At the top of a robot's mast, each lift belt runs over a toothed idler. This axle carries the idler and lets a fitter tension the belt.

- The idler's bearings sit on a sleeve of 20 mm bore, 51 mm long, centred on the belt.
- Two vertical M8 screws hang from a bridge above, 29.5 mm to each side of the belt's middle. Turning them must raise or lower the axle.
- The belt pulls down with up to 4 kN.
- The axle itself stands still.
- A cover lies 48.5 mm from the belt's middle, so the axle must end before that.
- Dry indoor air.
- Two per robot, 1,000 a year.

The two screws can do both jobs, holding and adjusting, if the axle is their nut. So it has two M8 threads across it, 59 mm apart, each through the full 20 mm. They also stop it from turning.

Taken as one force in the middle, the belt's pull bends it with 4,000 x 0.059 / 4 = 59 Nm. A diameter of 19.95 mm gives 76 MPa, which C45 carries easily without hardening. That diameter also slides into the sleeve. The sleeve just fits between the screws, which keep it centred.

The axle is 81 mm long. This leaves 11 mm of steel outside each thread's centre, and 8 mm to the cover. The bar needs only facing, 1 mm chamfers, the cross threads, grinding and blackening.

The part in OpenSCAD (millimetres):

```openscad
// Idler axle. The origin is at the belt's middle and z runs along the axle; x, along the two threads, points up in the robot.

$fn = 96;

PIN_PLAY = 0.05;
IDLER_AXLE_D = 20;
TENSION_X = 29.5;
eps = 0.1;

module idler_axle() {
    half = TENSION_X + 11;
    r = (IDLER_AXLE_D - PIN_PLAY) / 2;

    difference() {
        rotate_extrude()
            polygon([
                [0, -half], [r - 1, -half], [r, 1 - half],
                [r, half - 1], [r - 1, half], [0, half]
            ]);

        for (z = [-TENSION_X, TENSION_X])
            translate([0, 0, z])
                rotate([0, 90, 0])
                    cylinder(d = 8, h = IDLER_AXLE_D + 2 * eps, center = true);
    }
}

idler_axle();
```
